At the end of a slide's travel an inductive switch must see a target. The switch is a flush M12 type with a 4 mm range on steel; its face passes 7 mm above the mounting surface and should run 2 mm from the target, tripping when its centre reaches the target's edge. The surface has two M4 threads on the switch's line, 8 and 32 mm beyond that edge, and ends 43 mm beyond it; across the travel there is 9 mm of room on one side of the line and 11 mm on the other. Oily dust and spatter fall on it, it bears no load, and 1,500 are needed a year.

The switch's range is stated for steel, so the target is plain S235, laser-cut and zinc plated. It is 5 mm thick, which leaves the wanted 2 mm under a switch face that passes at 7 mm.

The width of 16 mm covers the 12 mm face with 2 mm to spare on each side and stays inside the 9 mm of room. The length of 40 mm starts at the trip edge and puts the two screws symmetrically, 24 mm apart.

Anything proud of the top would come near the switch, so both holes are countersunk for flat M4 heads. The countersink takes about 2.2 mm and leaves 2.8 mm of metal below. The trip edge keeps 3.5 mm of solid steel in front of the first countersink, so it stays one straight line. The outer corners have a 2 mm radius.

The part in CadQuery (millimetres):

```python
"""Limit dog. The origin is the middle of its underside, y runs along the travel, and either end, at y = -20 or 20, can be the trip edge."""

import cadquery as cq

SIDES = (-1, 1)
CLEAR = {3: 3.4, 4: 4.5, 5: 5.5, 6: 6.6, 8: 9, 12: 13.5}
HEADS = {  # head diameter, head height, key
    "ISO4762": {3: (5.5, 3, 2.5), 4: (7, 4, 3), 5: (8.5, 5, 4), 6: (10, 6, 5), 8: (13, 8, 6)},
    "ISO7380": {3: (5.7, 1.65, 2), 4: (7.6, 2.2, 2.5), 5: (9.5, 2.75, 3), 6: (10.5, 3.3, 4)},
    "ISO10642": {4: (8.96, 2.48, 2.5), 6: (13.44, 3.72, 4)},
}
DOG = (16, 40)
DOG_T = 5
DOG_PITCH = 24

dog = (
    cq.Workplane("XY")
    .box(*DOG, DOG_T, centered=(True, True, False))
    .edges("|Z")
    .fillet(2)
    .faces(">Z")
    .workplane(origin=(0, 0, DOG_T))
    .pushPoints([(0, s * DOG_PITCH / 2) for s in SIDES])
    .cskHole(CLEAR[4], HEADS["ISO10642"][4][0], 90)
)

result = dog
```
